This wheel drives the rubber track of a 540 kg orchard sprayer. We need 300 a year.

- **Belt:** pitch 72 mm, with openings 42 mm long and 26 mm wide on its centre line. It is 22 mm thick, and its cords lie 10 mm above the inner face. Two rows of guide lugs, 20 mm high, leave 28 mm between them.
- **Shaft:** 35 mm, with a 10 × 8 × 50 key sunk 5 mm. Measured outward from the collar that the wheel sits against, belt centre and key centre are at 29.5 mm and the shaft ends at 58 mm. An M12 bolt with a 44 mm washer clamps the wheel from outside.
- **Duty:** 94 rpm for a belt speed of about 1 m/s; 216 N m peak, both ways. Mud and grit are constant.

At 94 rpm, nine teeth of 72 mm move the belt at 1.01 m/s. Their pitch radius is 103 mm, so the belt's inner face runs on a 93 mm radius, 10 mm below the cords. The teeth end at 113 mm, 2 mm short of the belt's outer face. They are 18 mm thick, which leaves 4 mm each side in the openings and 5 mm to the guide lugs.

Cast steel suits this shape at 300 a year: sand cast, then bored, faced to length at both hub ends, and broached. The mould parts at mid-thickness, with 2° of draft. An 8 mm web with six holes joins rim and hub.

The hub is 59 mm long, 1 mm past the shaft's end, so the washer clamps the hub and not the shaft. The key presses with 216 / 0.0175 = 12.3 kN on 3 × 40 mm, or 103 MPa, which cast steel bears. Over the keyway, the 62 mm hub keeps 10 mm of wall.

The model, in build123d:

```python
"""Sprocket. z runs outward along the shaft from the belt's centre; the collar lies at z = -29.5."""

import math
from build123d import *

Z = Vector(0, 0, 1)
UP = (Align.CENTER, Align.CENTER, Align.MIN)
CUT = Mode.SUBTRACT
EDGE = 0.5  # lead-in chamfer of turned pieces
TRACK_X = 428  # the belt's centre, measured from the machine's middle, as are CHAIN_WHEEL_Z and the middles in KEYS
TEETH, ROOT_R, TIP_R, TOOTH_T, WEB_T, RIM_R = 9, 93, 113, 18, 8, 79
TOOTH_BASE, TOOTH_TIP, CAST_HUB_D, CAST_HUB_L, DRAFT = 34, 15, 62, 59, 2
CHAIN_WHEEL_Z = 15.5
SHAFT_D = 35
KEYS = {"chain wheel": (10, 8, 36, 5, 17.5, CHAIN_WHEEL_Z + 20), "sprocket": (10, 8, 50, 5, 17.5, TRACK_X), "pinion": (8, 7, 36, 4, 12.5, CHAIN_WHEEL_Z + 21)}  # DIN 6885: width, height, length, depth, shaft radius, middle


def polar(d, count, start=45):
    return [(d / 2 * math.cos(a), d / 2 * math.sin(a)) for a in (math.radians(start + 360 * k / count) for k in range(count))]


def block(x, y, z, r=0, mode=Mode.ADD):
    """A block between the limits x, y and z, its upright edges rounded by r."""
    (x0, x1), (y0, y1), (z0, z1) = sorted(x), sorted(y), sorted(z)
    with BuildSketch(Plane.XY.offset(z0)) as plan:
        with Locations(((x0 + x1) / 2, (y0 + y1) / 2)):
            RectangleRounded(x1 - x0, y1 - y0, r) if r else Rectangle(x1 - x0, y1 - y0)
    extrude(plan.sketch, z1 - z0, dir=Z, mode=mode)


def contour(steps, bore=False):
    """Radius and z of the corners of steps (diameter, from, to). Corners that face an end are chamfered."""
    sign, points = -1 if bore else 1, []
    for k, (d, z0, z1) in enumerate(steps):
        for z, way, other in ((z0, 1, k - 1), (z1, -1, k + 1)):
            rise = sign * (d - steps[other][0]) / 2 if 0 <= other < len(steps) else 2 * EDGE
            corner = [(d / 2 - sign * EDGE, z), (d / 2, z + way * EDGE)] if rise > 1.5 * EDGE else [(d / 2, z)]
            points += corner[::way]
    return points


def toothed_casting(stock=0):
    """The wheel before it is bored, parted in the middle; a tooth points along x. stock: machining allowance on each end of the hub."""
    lean, hub, half = math.tan(math.radians(DRAFT)), CAST_HUB_D / 2, TOOTH_T / 2
    with BuildPart() as wheel:
        with BuildSketch(Plane.XZ) as section:
            end = CAST_HUB_L / 2 + stock
            Polygon((0, 0), (ROOT_R, 0), (ROOT_R - half * lean, half), (RIM_R, half), (RIM_R - 8, WEB_T / 2), (hub + 1.2, WEB_T / 2), (hub, end), (0, end), align=None)
            fillet(section.vertices().filter_by_position(Axis.Y, WEB_T / 2 - 0.1, WEB_T / 2 + 0.1), 5)
        revolve(axis=Axis.Z)
        with BuildSketch(mode=Mode.PRIVATE) as tooth:
            Polygon((RIM_R + 4, -TOOTH_BASE / 2 - 3), (TIP_R, -TOOTH_TIP / 2), (TIP_R, TOOTH_TIP / 2), (RIM_R + 4, TOOTH_BASE / 2 + 3), align=None)
            fillet(tooth.vertices().group_by(Axis.X)[-1], 4)
        with BuildSketch():
            with PolarLocations(0, TEETH):
                add(tooth.sketch)
        extrude(amount=half, taper=DRAFT)
        with Locations(*polar(2 * 55, 6, 0)):
            Cone(12, 12 + half * lean, half, align=UP, mode=CUT)
        mirror(about=Plane.XY)
    return wheel.part


def bored(steps):
    with BuildSketch(Plane.XZ) as section:
        Polygon((0, steps[0][1]), *contour(steps, True), (0, steps[-1][2]), align=None)
    revolve(section.sketch, Axis.Z, mode=CUT)


def keyway(name):
    """The slot in a hub, toward x."""
    w, h, _, deep, r, _ = KEYS[name]
    block((0, r - deep + h + 0.3), (-w / 2, w / 2), (-60, 60), mode=CUT)


SPROCKET_BORE = [(SHAFT_D, -CAST_HUB_L / 2, CAST_HUB_L / 2)]

with BuildPart() as sprocket:
    add(toothed_casting())
    bored(SPROCKET_BORE)
    keyway("sprocket")

result = sprocket.part
```
